The drone's top plate has a large hexagonal opening in its middle, 152 mm across flats, and the flight electronics have to sit over it. Please design what they sit on.

From the centre, with x toward the tail: four M3 standoffs at (±46, ±80) end 10 above the plate's upper face. A flight controller, 54 x 40 and 55 g, is taped down centred at x = -22, and a radio receiver, 28 x 44 and 20 g, at x = 36. Motor leads arch up through the opening to 6.3 above the plate. Two thinner leads must come up past your part at x = -18 and x = -36, both near y = 56, to reach the controller's side. It's all under the canopy, so mostly dry. 300 a year.

The load is only 75 g, so the leads shape this piece. Laid flat on the standoffs it clears the motor leads by 3.7 mm with no bends, which makes it a laser-cut blank of 2 mm 6061-T6, anodised.

The two cases together reach from x = -49 to 50 and 22 to either side. A middle panel of 116 x 76 holds them with a margin for tape and plugs. Carrying that full width out to the standoffs would close off the place where the two thin leads come up. So only two strips, 14 wide, run across at x = ±46 out to the screws. The nearer lead, at x = -36, passes beside a strip whose edge is at -39.

The strips have round ends about 3.4 mm holes, which leaves 5.3 of metal round each screw.

The part in OpenSCAD (millimetres):

```openscad
// Controller tray.

$fn = 96;

CLEAR_M3 = 3.4;  // ISO 273 medium
PLATE_T = 2;
TRAY_HOLES = corners(46, 80);
TRAY_SIZE = [116, 76];
TRAY_CORNER_R = 4;
TRAY_LEG_W = 14;
eps = 0.01;

function corners(x, y) = [[x, y], [-x, y], [-x, -y], [x, -y]];

module drill(points, d, z0, z1) {
    for (p = points)
        translate([p[0], p[1], z0 - eps])
            cylinder(d = d, h = z1 - z0 + 2 * eps);
}

module rounded_rectangle(size, r) {
    offset(r = r)
        square([size[0] - 2 * r, size[1] - 2 * r], center = true);
}

module leg_slot(length, width) {
    hull()
        for (y = [-length / 2, length / 2])
            translate([0, y])
                circle(d = width);
}

module tray() {
    difference() {
        linear_extrude(height = PLATE_T)
            union() {
                rounded_rectangle(TRAY_SIZE, TRAY_CORNER_R);
                for (i = [0, 1])
                    translate([TRAY_HOLES[i][0], 0])
                        leg_slot(2 * TRAY_HOLES[0][1], TRAY_LEG_W);
            }
        drill(TRAY_HOLES, CLEAR_M3, 0, PLATE_T);
    }
}

tray();
```
